The plastic front of a drive tray holds its moving pieces. Datum: mid-width, mid-height, y into the bay.

- Bay mouth 106 wide, 27 high. V-0; air must pass.
- Rear seats at y = -4.5 on a 0.1 shield and 1 mm plate: 2.2 × 8 screws at x = 0, ±41.5; 2.1 locating holes at (-46.2, 0), this one 2.7 long in x, and (45.2, 6.5). Shield fingers need 0.9 of depth above and below, over x = ±50, and location along x. Two more at each side, 4.2 wide at z = ±6.4, reach forward to y = -7.05 outside x = ±50.
- Handle: 2 × 26 spring pin at x = 45.7, y = -18.3; hub 20 high; 57 N on the pin in closing. Its back rests at y = -18.8, may go 0.5 further, and must stop at 55° open against a 30 N hand at its tip, 72 from the pin.
- Latch: arms at z = ±10.1 slide 3 mm in x. Their 0.8 catches hold at y = -11.6, from x = -45 to -26.7, and pull 28 N each. Its spring pushes left at x = -49.3.
- Lights enter from the left at y = -16 and -12, z = -7.5.
- 200,000 a year.

So many seats in one piece call for injection moulding. PC-ABS V0 is tough enough for screws and snaps and meets the fire rating. The body is 105.2 mm wide, 0.4 clear of the mouth on each side, and narrows by 1° a side toward the front.

Two ears 2.75 mm thick hold the pin in 2.0 mm bores. At 57 N they bear 57 / (2 × 2.75 × 2) = 5.2 MPa. Behind the handle the front stands back 0.5 mm, so the handle can overtravel before it stops. A slope in the floor meets the handle's nose at 55°. This stop loads the pin most: the nose can bear as little as 5.45 mm from the pin, so 30 N at the tip puts up to 30 × 72 / 5.45 + 30 = 426 N on it. The ears then bear 426 / 11 = 39 MPa, still under the 55 MPa or so at which PC-ABS yields.

Grooves cut from the rear give the latch's catches a shoulder, and their ends limit its slide. Two ports of 2.1 mm admit the lights, with a divider between them.

Bosses of 4.6 mm with 1.85 mm pilots take the screws 6.9 mm deep, about 5 of it at full thread. Three upright ribs and a level one, 1.3 mm thick, leave most of the passage open to air. Two dowels and three keys in each recess locate the shield. Slides form the finger recesses, pin seats and light ports.

The part in CadQuery (millimetres):

```python
"""Bezel."""

from math import cos, radians, sin, tan
import cadquery as cq

DRAFT = 0.5
PLAY = 0.2
HEIGHT = 26.1
PLATE_Y = -4.4
VENT = 4.6
VENT_WEB = 0.4
POST_W = 2
MIDDLE_POST_W = 5.4
VENT_PITCH = VENT + VENT_WEB
POST_X = MIDDLE_POST_W / 2 + 3 * VENT_PITCH - VENT_WEB + POST_W / 2
SCREW_X = (-41.5, 0, 41.5)
PILOT_D = 1.85
DOWEL_D, DOWEL_L = 2, 1.4
DOWELS = [(-46.2, 0), (45.2, 6.5)]  # x, z
SHIELD_T = 0.1
SHIELD_R = 0.4
RECESS = 0.9  # for the fingers, in the bezel
FINGERS, ROW_W, FINGER_W = 24, 100, 2.9
FINGER_PITCH = (ROW_W - FINGER_W) / (FINGERS - 1)
KEY_X, KEY_W, KEY_Y = [k * FINGER_PITCH for k in (-5, 4, 11)], 2.2, -13.4  # the bezel's keys locate the flanges
BEZEL_W, SIDE_DRAFT = 105.2, 1
BEZEL_BACK, BEZEL_FRONT = PLATE_Y - SHIELD_T, -18.6
RECESS_Y, EAR_Y, EAR_R = -15, -21.5, 5
ROOM_H, ROOM_LEFT, ROOM_Y, ROOM_R = 20.6, -49.3, -12, 0.5  # the room for latch and handle
WALL, RIB, RIB_X, BOSS_D = 1.7, 1.3, (-POST_X, SCREW_X[1], POST_X), 4.6
CAM_ROOM_Y, SIDE_NOTCH_Y, SIDE_NOTCH_H = -9.2, -7.6, 18
PIVOT = cq.Vector(45.7, -18.3)
PIN_D = 2
FACE_BACK = BEZEL_FRONT - PLAY
SEAM_X = -26.3
HEEL_ANGLE = 20
SWING, OVERTRAVEL = 55, 0.5  # the handle's tip goes this far past the latched place, so that the latch can spring back
NOSE_Y = -15.1
TRAVEL = 3
RUNNER_X = (-46, -26.7)
RUNNER_T = 1.2
RUNNER_OUT = ROOM_H / 2 - PLAY
BARB = 0.8
BARB_Y = -11.6
BARB_X = (-45, RUNNER_X[1])
GROOVE_Z = RUNNER_OUT + BARB + 0.3
LENS_Z = -7.5
PIPE_Y = (-16, -12)
PIPE_PORT_D = 2.1
DIVIDER_L = 2
COIL_D = 2.3
COIL_L = 12
COIL_Y, COIL_Z = FACE_BACK + COIL_D / 2 + PLAY / 2, RUNNER_OUT - RUNNER_T - COIL_D / 2 - 0.1


def way(angle):
    return cq.Vector(cos(radians(angle)), sin(radians(angle)))


def side_x(y):
    """The bezel's half width, which falls toward the front."""
    return BEZEL_W / 2 - (BEZEL_BACK - y) * tan(radians(SIDE_DRAFT))


def on_heel(offset, y, facing=-90 - HEEL_ANGLE):
    """The point at y of a line at this offset from the pivot, which runs along the heel unless it faces another way."""
    n = way(facing)
    return PIVOT.x + (offset - n.y * (y - PIVOT.y)) / n.x, y


STOP = [on_heel(NOSE_Y - PIVOT.y, y, facing=90 + SWING) for y in (ROOM_Y, CAM_ROOM_Y)]
STOP_X = STOP[0][0]
EAR_CENTRE = cq.Vector(side_x(EAR_Y + EAR_R) - EAR_R, EAR_Y + EAR_R)
HEEL_IN = (EAR_CENTRE - PIVOT).dot(way(SWING - 90 - HEEL_ANGLE)) + EAR_R + PLAY / 2


def block(x0, x1, z0, z1, start, end, radius=0):
    """A block with these limits at y = start, which narrows by the draft toward y = end."""
    section = cq.Sketch().rect(x1 - x0, z1 - z0)
    if radius:
        section = section.vertices().fillet(radius)
    plane = cq.Plane(origin=((x0 + x1) / 2, start, (z0 + z1) / 2), xDir=(1, 0, 0), normal=(0, end - start, 0))
    return cq.Workplane(plane).placeSketch(section).extrude(abs(end - start), taper=DRAFT)


def turned(x, z, profile):
    """A round body about the line along y at x and z, from the radius and y of each corner of its profile."""
    return cq.Workplane("XY", origin=(x, 0, z)).polyline(profile).close().revolve(360, (0, 0, 0), (0, 1, 0))


def rod(x, z, radius, start, end):
    """A round rod with this radius at y = start, which narrows by the draft toward y = end."""
    tip_r = radius - abs(end - start) * tan(radians(DRAFT))
    return turned(x, z, [(0, start), (radius, start), (tip_r, end), (0, end)])


top, room, edge, cam_wall = HEIGHT / 2, ROOM_H / 2, BEZEL_W / 2, SCREW_X[2]
step, seat = SEAM_X - 0.5, FACE_BACK + OVERTRAVEL  # behind the handle the front stands back, and stops it
bezel = (
    cq.Workplane("XY")
    .polyline([
        (-edge, BEZEL_BACK), (-side_x(BEZEL_FRONT), BEZEL_FRONT), (step, BEZEL_FRONT), (step, seat),
        on_heel(HEEL_IN - OVERTRAVEL, seat), on_heel(HEEL_IN - OVERTRAVEL, EAR_Y),
        (side_x(EAR_Y), EAR_Y), (edge, BEZEL_BACK),
    ])
    .close()
    .extrude(top, both=True)
    .edges(cq.selectors.NearestToPointSelector((side_x(EAR_Y), EAR_Y, 0)))
    .fillet(EAR_R)
)

# Recesses for the finger rows, with their keys
recess = (
    cq.Workplane("XY", origin=(0, (RECESS_Y + BEZEL_BACK) / 2, top - RECESS))
    .rect(ROW_W + 2 * PLAY, BEZEL_BACK - RECESS_Y)
    .extrude(RECESS)
)
keys = (
    cq.Workplane("XY", origin=(0, (RECESS_Y + KEY_Y) / 2, top - RECESS))
    .pushPoints([(x, 0) for x in KEY_X])
    .rect(KEY_W, KEY_Y - RECESS_Y)
    .extrude(RECESS)
)
recess = recess.cut(keys)
bezel = bezel.cut(recess).cut(recess.mirror("XY"))
bezel = bezel.edges("|X and >Y").filter(lambda e: e.Length() > ROW_W).fillet(SHIELD_R + 0.1)

# From the front: the room for latch and handle, and the slope down to where the cam swings
for left, floor in ((ROOM_LEFT, ROOM_Y), (STOP_X - RIB / 2, CAM_ROOM_Y)):
    bezel = bezel.cut(block(left, edge + 1, -room, room, EAR_Y, floor, ROOM_R))
slope = (
    cq.Workplane("XY")
    .polyline([*STOP, (STOP_X - RIB, CAM_ROOM_Y), (STOP_X - RIB, ROOM_Y)])
    .close()
    .extrude(room, both=True)
)
bezel = bezel.union(slope)

# From the back: the air passage, the coring behind the floor, the grooves for the latch's barbs, and notches for the side fingers
bezel = (
    bezel
    .cut(block(WALL - edge, cam_wall - RIB / 2, -room, room, BEZEL_BACK, ROOM_Y, ROOM_R))
    .cut(block(cam_wall + RIB / 2, STOP_X - RIB / 2, -room, room, BEZEL_BACK, ROOM_Y + WALL, ROOM_R))
    .cut(block(BARB_X[0] - TRAVEL - 0.05, BARB_X[1] + 0.05, -GROOVE_Z, GROOVE_Z, BEZEL_BACK, BARB_Y))
    .cut(block(STOP_X + RIB / 2, edge + 1, -SIDE_NOTCH_H / 2, SIDE_NOTCH_H / 2, BEZEL_BACK, SIDE_NOTCH_Y, ROOM_R))
    .cut(block(-edge - 1, ROOM_LEFT, -SIDE_NOTCH_H / 2, SIDE_NOTCH_H / 2, BEZEL_BACK, SIDE_NOTCH_Y))
)

# Ribs, screw bosses and dowels
for x in RIB_X:
    bezel = bezel.union(block(x - RIB / 2, x + RIB / 2, -(ROOM_H + 1) / 2, (ROOM_H + 1) / 2, ROOM_Y, BEZEL_BACK))
bezel = bezel.union(block(ROOM_LEFT - WALL - 0.5, RIB_X[0], -RIB / 2, RIB / 2, ROOM_Y, BEZEL_BACK))
for x in SCREW_X:
    bezel = bezel.union(rod(x, 0, BOSS_D / 2, ROOM_Y, BEZEL_BACK))
for x in SCREW_X:
    bezel = bezel.cut(rod(x, 0, PILOT_D / 2, BEZEL_BACK, ROOM_Y))
dowel_tip = BEZEL_BACK + DOWEL_L
dowel_profile = [
    (0, ROOM_Y),
    (DOWEL_D / 2 + (BEZEL_BACK - ROOM_Y) * tan(radians(DRAFT)), ROOM_Y),
    (DOWEL_D / 2 - (DOWEL_L - PLAY) * tan(radians(DRAFT)), dowel_tip - PLAY),
    (DOWEL_D / 2 - DOWEL_L * tan(radians(DRAFT)) - PLAY, dowel_tip),
    (0, dowel_tip),
]
for x, z in DOWELS:
    bezel = bezel.union(turned(x, z, dowel_profile))

# A shelf shuts the latch spring into its pocket
bezel = bezel.union(
    block(ROOM_LEFT - 1, ROOM_LEFT + COIL_L - TRAVEL - 0.5, COIL_Z - RIB / 2, COIL_Z + RIB / 2,
          ROOM_Y, COIL_Y + COIL_D / 2 + PLAY)
)

# The light ports and their divider
divider = (
    cq.Workplane("XY", origin=(ROOM_LEFT, sum(PIPE_Y) / 2, LENS_Z))
    .box(2 * DIVIDER_L, PIPE_Y[1] - PIPE_Y[0], RIB)
)
ports = (
    cq.Workplane("YZ", origin=(-edge, 0, 0))
    .pushPoints([(y, LENS_Z) for y in PIPE_Y])
    .circle(PIPE_PORT_D / 2)
    .extrude(edge + ROOM_LEFT + DIVIDER_L)
)
pin_hole = cq.Workplane("XY").moveTo(PIVOT.x, PIVOT.y).circle(PIN_D / 2).extrude(HEIGHT, both=True)
bezel = bezel.union(divider).cut(ports).cut(pin_hole)

result = bezel
```
